A control box with the emergency stop must stand behind the robot's chassis, and this part carries it there. We build 60 a year.

Distances run aft from the wheel axle, left from the centreline and up from the floor. The chassis offers the open end of a stainless steel square tube, 38 mm outside with 2 mm walls, at 138 aft, centred 68 to the left and 114 up. Inside it, a caster stem at 124 aft reaches up to 110.

The box has a flat base, 27 mm fore and aft by 50 mm across, centred 189.5 aft and 62 to the left, at height 116. Its two screws come from below, 14 mm either side of that centre, and need 3.4 mm holes. Somebody may lean on the box's rear edge with 100 N.

The arm is a short cantilever, and the leaning hand sizes it. From the tube's mouth to the box's rear edge is 65 mm, so 100 N gives 6.5 N m. The tongue, 33.6 mm wide and 3 mm thick, is the narrowest section there and bends at 6,500 / 50.4 mm³ = 129 MPa. At 2 mm it would reach 290 MPa, above the 205 MPa yield of stainless 304.

I cut it flat by laser, with no bends, in the same steel as the tube so that it can be welded. A tongue 33.6 mm wide enters the 34 mm opening by 20 mm. The full-width shoulders behind it meet the tube's end and set the depth. The tongue touches neither the floor nor the roof of the tube, so the welds along its two edges hold the arm, and a seam at the shoulders alone would tear. Each edge needs a 2 mm fillet on top, from the mouth at least 12 mm inward. With 1.4 mm throats and 71 mm from their middle to the hand, the two then see 7,100 / 67 mm³ = 106 MPa. The underside lies at 113, 3 mm above the caster stem.

The outer end widens to a 27 x 50 mm pad, the size of the box's base. It is offset 6 mm toward the centreline to meet the box's position.

The part in CadQuery (millimetres):

```python
"""Arm of the control box. Its tongue is welded into the mouth of the chassis's square tube.

x runs aft from the wheel axle, y to the right of the centreline (left is negative), and z up from the arm's underside, 113 above the floor.
"""

import cadquery as cq

TUBE_WALL = 2
BASE_X1 = 138
BASE_W = 174
BEAM = 38
BEAM_Y = (BASE_W - BEAM) / 2
END_BOX = (27, 50, 62)
END_BOX_AT = (189.5, -62, 116)
END_BOX_SCREWS = (-14, 14)
ARM_T = 3
ARM_TONGUE = 20
M3_HOLE = 3.4
END_BOX_HOLES = [(END_BOX_AT[0], END_BOX_AT[1] + y) for y in END_BOX_SCREWS]

(x, y, _), (d, w, _) = END_BOX_AT, END_BOX
tongue = (
    cq.Workplane("XY", origin=(BASE_X1, -BEAM_Y, 0))
    .rect(2 * ARM_TONGUE, BEAM - 2 * TUBE_WALL - 0.4)
    .extrude(ARM_T)
)
beam = (
    cq.Workplane("XY", origin=(BASE_X1, -BEAM_Y, 0))
    .box(x - BASE_X1, BEAM, ARM_T, centered=(False, True, False))
)
arm = (
    cq.Workplane("XY", origin=(x, y, 0))
    .rect(d, w)
    .extrude(ARM_T)
    .union(beam)
    .union(tongue)
    .edges("|Z and (>X or >Y)")
    .fillet(1)
    .faces(">Z")
    .workplane(origin=(0, 0, 0))
    .pushPoints(END_BOX_HOLES)
    .hole(M3_HOLE)
)

result = arm
```
